Sixty times a year we need the joint between a swinging eye and the valve spindle above it on a small steam engine. The eye is 3.9 mm thick, with a 3 mm radius about its pin, and swings less than 3 degrees each way; the pin has a 3.45 mm shank, 6.35 mm long under its head, then a shoulder and an M2.5 end with a nut. From the pin's axis, the spindle's M3 thread begins 3.5 mm up and ends at 9.5 mm, a threaded lock ring 2 mm thick must fit on it, and at the top of the travel a gland is 12.4 mm above. The load is 30 N either way, under dripping water, and the owner must be able to shift the valve along its spindle.

Tightening the pin's nut must not pinch the eye. So only the near cheek is reamed to 3.5 mm; the far one has a 2.6 mm hole, and the pin's shoulder bears on its inner face. The nut clamps that cheek alone. With a 4 mm slot and cheeks of 2.25 mm, the shoulder lands there with the head 0.1 mm clear.

The slot's roof is 3.3 mm above the pin, 0.3 mm clear of the eye. Above it, 3.2 mm of M3 thread takes the spindle. The top is at 6.5 mm, so the ring ends at 8.5 mm, well below the gland. Turning the fork half a turn moves the valve 0.25 mm, and the ring locks it.

It is milled from 303 stainless bar, 8.5 by 6 mm, round below the pin and with 2 mm radii on the shoulders.

CAD program (CadQuery, mm):

```python
"""Valve fork. Turned on its spindle by half turns to centre the valve, and locked by the ring."""

import cadquery as cq

EYE_R = 3
EYE_T = 4
FORK_W = 8.5
FORK_H = 6.5
FORK_SHOULDER = 2
KNUCKLE_D = 3.5
KNUCKLE_STUD_D = 2.5
SPINDLE_D = 3
FORK_SLOT = EYE_R + 0.3

# A side outline that is round about the pin and runs out to the fork's top
fork = (
    cq.Workplane("YZ", origin=(-FORK_W / 2, 0, 0))
    .moveTo(-EYE_R, FORK_H)
    .lineTo(-EYE_R, 0)
    .threePointArc((0, -EYE_R), (EYE_R, 0))
    .lineTo(EYE_R, FORK_H)
    .close()
    .extrude(FORK_W)
    .faces(">Z")
    .edges("|Y")
    .fillet(FORK_SHOULDER)
)

slot = cq.Workplane("XY", origin=(0, 0, FORK_SLOT)).box(
    EYE_T, 3 * EYE_R, 3 * EYE_R, centered=(True, True, False)
).translate((0, 0, -3 * EYE_R))
fork = fork.cut(slot)

# For a stepped pin, whose shoulder bears inside the far cheek: its nut can't draw the fork shut.
fork = (
    fork.copyWorkplane(cq.Workplane("YZ", origin=(FORK_W / 2, 0, 0)))
    .circle(KNUCKLE_D / 2)
    .cutBlind(-(FORK_W - EYE_T) / 2)
    .copyWorkplane(cq.Workplane("YZ", origin=(FORK_W / 2, 0, 0)))
    .circle((KNUCKLE_STUD_D + 0.1) / 2)
    .cutBlind(-FORK_W)
)

# Tapped through to the slot
fork = (
    fork.copyWorkplane(cq.Workplane("XY", origin=(0, 0, FORK_H)))
    .circle(SPINDLE_D / 2)
    .cutBlind(-(FORK_H - FORK_SLOT))
)

result = fork
```
